- A removable cover is needed over the electronics of a spraying drone, to keep off rain and spray.
- Datum: the plane of the arm axes, z = 0, and the aircraft's centre.
- Floor plate: 261 x 383 mm, from z = -25 to -23. Beyond |y| = 95 its sides run in at 45° to a nose at each end, 151 wide at |y| = 150 and 140 at the tip. A foam seal under it stands 3.4 proud of its edge and must be pressed by about 1.
- Four arms leave at 45, 135, 225 and 315°, each through a 39 mm collar. The cover must lift straight off with the arms in place.
- Under each collar an apron, 39.5 mm wide and glued to the floor plate, stands flush in the cover's wall, from z = -35 up round the collar's underside. A 48 mm foam ring on the collar presses on the cover's outer face.
- Fixing threads: M3, horizontal, at x = ±132, y = ±58, z = -15.
- A lamp window, 48 x 13 mm, faces -y at z = -15. Its acrylic pane is glued in from inside.
- Tallest contents: a 54 mm compass at y = 128, up to z = 54.
- Sun, rain, farm chemicals.
- Yearly need: 300.

A large, light shell at 300 a year suits vacuum forming over one mould. I use ABS with a 1.8 mm wall, trim it by router and paint it against sun and spray.

The rim is 270 x 392 mm and sits at z = -35, 10 mm below the floor plate. The wall therefore passes the plate with about 2 mm of gap and presses the foam by a little over 1 mm. All sides lean in by 3° to release from the mould.

Each arm opening is 40.5 mm wide, 0.75 mm clear of the collar all round, and runs open to the rim. Without that slot the cover couldn't lift past the arms. The apron fills the slot to within 0.5 mm a side, and the foam ring covers the gap round the collar.

The curved roof rises to about 114 mm above the rim, clears the compass and sheds water. Its edge has a 13 mm radius. Two flutes run along each shoulder. Four 3.4 mm holes take the fixing screws.

The model, in FreeCAD:

```python
"""Canopy. The model's z = 0 is its rim, 35 mm below the arm axes.

ARM_Z, LOWER_Z, FLOOR_Z, CANOPY_Z and RIM_SCREW_Z are heights above the ground.
"""

import math
import FreeCAD as App
import Part
from FreeCAD import Vector

CLEAR = {3: 3.4, 4: 4.5, 5: 5.5}
ARM_Z = 462
ARM_ANGLES = (45, 135, 225, 315)
SOCKET_D = 39
PLATE_T, PLATE_GAP = 2, 46
LOWER_Z = ARM_Z - PLATE_GAP / 2 - PLATE_T
FLOOR_Z = LOWER_Z + PLATE_T
BLOCK_SCREW_Z = 8
BLOCK_Y = 58
CANOPY_Z, CANOPY_WALL, CANOPY_DRAFT, CANOPY_EDGE = 427, 1.8, 3, 13
CANOPY_PLAN = [(74, 196, 22), (80, 152, 12), (135, 97, 30)]  # x, y, radius of one quarter's corners
ROOF_X = (55, 100, 145)
ROOF = [(-215, 80, 76, 62), (-160, 87, 83, 76), (-100, 96, 92, 82), (-40, 107, 100, 76),  # y, then heights at the crown, shoulder and eave
        (20, 114, 103, 62), (80, 112, 96, 50), (140, 101, 84, 42), (215, 74, 60, 30)]
GILLS = [((103, -22, 107), 8, 38), ((121, -14, 99), 3, 44)]  # flutes in each shoulder: middle, rise in degrees, half length
GILL_R = 7.5
ARM_HOLE = SOCKET_D + 1.5
WINDOW_W = 48
WINDOW_H = 13
WINDOW_R = 3.2
RIM_SCREW_Z = FLOOR_Z + BLOCK_SCREW_Z
LEG_R = 205


def rounded(corners, inset=0):
    """A plan through corners (x, y, radius), which run counterclockwise."""
    points = [Vector(x, y, 0) for x, y, _ in corners]
    arcs = []
    for i, (x, y, radius) in enumerate(corners):
        u = (points[i] - points[i - 1]).normalize()
        v = (points[(i + 1) % len(points)] - points[i]).normalize()
        half_turn = u.getAngle(v) / 2
        normals = Vector(-u.y - v.y, u.x + v.x, 0)
        corner = points[i] + normals * (inset / (1 + u.dot(v)))
        r = radius - inset if u.cross(v).z > 0 else radius + inset
        tangent = r * math.tan(half_turn)
        middle = corner + (v - u).normalize() * (r / math.cos(half_turn) - r)
        arcs.append((corner - u * tangent, middle, corner + v * tangent))
    edges = []
    for i, (start, middle, end) in enumerate(arcs):
        edges.append(Part.Arc(start, middle, end).toShape())
        edges.append(Part.LineSegment(end, arcs[(i + 1) % len(arcs)][0]).toShape())
    return Part.Wire(edges)


def twofold(side):
    return [(x, -y, r) for x, y, r in side] + side[::-1]


def fourfold(quarter):
    half = twofold(quarter)
    return half + [(-x, y, r) for x, y, r in half[::-1]]


def flute(length, radius):
    """A spindle along y, with its seam on top."""
    ellipse = Part.Ellipse(Vector(0, length, 0), Vector(0, 0, radius), Vector(0, 0, 0))
    arc = ellipse.toShape(0, math.pi)
    axis = Part.LineSegment(Vector(0, -length, 0), Vector(0, length, 0)).toShape()
    return Part.Face(Part.Wire([arc, axis])).revolve(Vector(0, 0, 0), Vector(0, 1, 0), 360)


def canopy_body(inset=0):
    """The solid under the canopy's outer face, or under a face that lies inset inside it."""
    sections = []
    for y, crown, shoulder, eave in ROOF:
        half = list(zip(ROOF_X, (crown - 1 - inset, shoulder - 1.1 * inset, eave - 1.45 * inset)))
        points = [(-x, z) for x, z in half[::-1]] + [(0, crown - inset)] + half
        points = [Vector(x, y, z) for x, z in points]
        arch = Part.BSplineCurve()
        arch.interpolate(points)
        base = Part.makePolygon([points[-1], Vector(ROOF_X[-1], y, -20), Vector(-ROOF_X[-1], y, -20), points[0]])
        sections.append(Part.Wire([arch.toShape()] + base.Edges))
    roof = Part.makeLoft(sections, True, False, False, 8)

    height = 125
    plan = fourfold(CANOPY_PLAN)
    top = rounded(plan, inset + height * math.tan(math.radians(CANOPY_DRAFT)))
    body = Part.makeLoft([rounded(plan, inset), top.translated(Vector(0, 0, height))], True, True)
    body = body.common(roof)
    top_face = max(body.Faces, key=lambda f: f.CenterOfMass.z)
    body = body.makeFillet(CANOPY_EDGE - inset, top_face.Edges)
    for (x, y, z), rise, length in GILLS:
        for s in (1, -1):
            gill = flute(length + 3 * inset, GILL_R + inset)
            gill.Placement = App.Placement(Vector(s * x, y, z), App.Rotation(Vector(1, 0, 0), rise))
            body = body.cut(gill)
    return body


APRON_R = sum(CANOPY_PLAN[1][:2]) * math.sqrt(0.5)

canopy = canopy_body().cut(canopy_body(CANOPY_WALL))

# each hole is open downward, so that the canopy lifts off over the arms
x, r, z = APRON_R - ARM_HOLE / 2, ARM_HOLE / 2, ARM_Z - CANOPY_Z
arch = Part.Arc(Vector(x, r, z), Vector(x, 0, z + r), Vector(x, -r, z)).toShape()
sides = Part.makePolygon([Vector(x, -r, z), Vector(x, -r, 0), Vector(x, r, 0), Vector(x, r, z)])
arm_hole = Part.Face(Part.Wire([arch] + sides.Edges)).extrude(Vector(ARM_HOLE, 0, 0))
for a in ARM_ANGLES:
    canopy = canopy.cut(arm_hole.rotated(Vector(0, 0, 0), Vector(0, 0, 1), a))

for s in (1, -1):
    canopy = canopy.cut(Part.makeCylinder(CLEAR[3] / 2, 2 * LEG_R,
                                          Vector(-LEG_R, s * BLOCK_Y, RIM_SCREW_Z - CANOPY_Z), Vector(1, 0, 0)))

window = Part.Face(rounded(fourfold([(WINDOW_W / 2, WINDOW_H / 2, WINDOW_R)])))
window.rotate(Vector(0, 0, 0), Vector(1, 0, 0), 90)
window.translate(Vector(0, 0, RIM_SCREW_Z - CANOPY_Z))
canopy = canopy.cut(window.extrude(Vector(0, -LEG_R, 0)))

result = canopy
Part.show(result)
```
